The pneumatics of a machine need an upright plate inside one end of its base. The only thing to fix it to is a horizontal 40 mm square tube, with M6 threads in its side face at ±330 mm from the middle. Take that screw line as datum; the space above is free for 400 mm. The plate carries a valve terminal, 270 x 60 mm, 1.8 kg, with M4 screws 250 mm apart on its centreline and hoses leaving upward. Beside it goes an air service unit, 160 mm wide, 0.9 kg, with M4 screws 140 apart; its bowl hangs 65 mm below its own screws and has to stay clear of the tube. Both are mounted on the bench first. Four are needed each year.

Both units sit side by side above the tube, so the plate is long and low: 700 x 170 mm, from 20 mm below the screw line to 150 above. It lies flat against the full height of the tube's side face, which steadies it although only two M6 screws hold it.

The load is under 3 kg plus hoses, and 4 mm S235 is stiff enough and deep enough for M4 threads. It is laser-cut and zinc plated, with no bends.

The valve terminal is centred at X -80, 100 mm up, so its lower edge is 50 mm above the tube. The service unit is centred at X 200, 120 mm up, and its bowl ends 35 mm above the tube. Between the two, 65 mm stays free for the air line. The fixing holes are 7.5 mm, to allow for the welded frame.

The part in CadQuery (millimetres):

```python
"""Valve plate."""

import cadquery as cq

TUBE = 40
PANEL_SCREW_Y = 330
PANEL_T = 4
VALVE_PLATE_SCREWS = [(-PANEL_SCREW_Y, 0), (PANEL_SCREW_Y, 0)]
VALVES_AT, AIR_UNIT_AT = (-80, 100), (200, 120)

length = 2 * (PANEL_SCREW_Y + 20)
front, rear = -TUBE / 2, AIR_UNIT_AT[1] + 30

plate = (
    cq.Workplane("XY")
    .center(0, (front + rear) / 2)
    .rect(length, rear - front)
    .extrude(-PANEL_T)
    .edges("|Z")
    .fillet(5)
)

plate = (
    plate.faces(">Z")
    .workplane(origin=(0, 0, 0))
    .pushPoints(VALVE_PLATE_SCREWS)
    .hole(7.5)
)

plate = (
    plate.faces(">Z")
    .workplane(origin=(0, 0, 0))
    .pushPoints(
        [(VALVES_AT[0] + x, VALVES_AT[1]) for x in (-125, 125)]
        + [(AIR_UNIT_AT[0] + x, AIR_UNIT_AT[1]) for x in (-70, 70)]
    )
    .hole(4)
)

result = plate
```
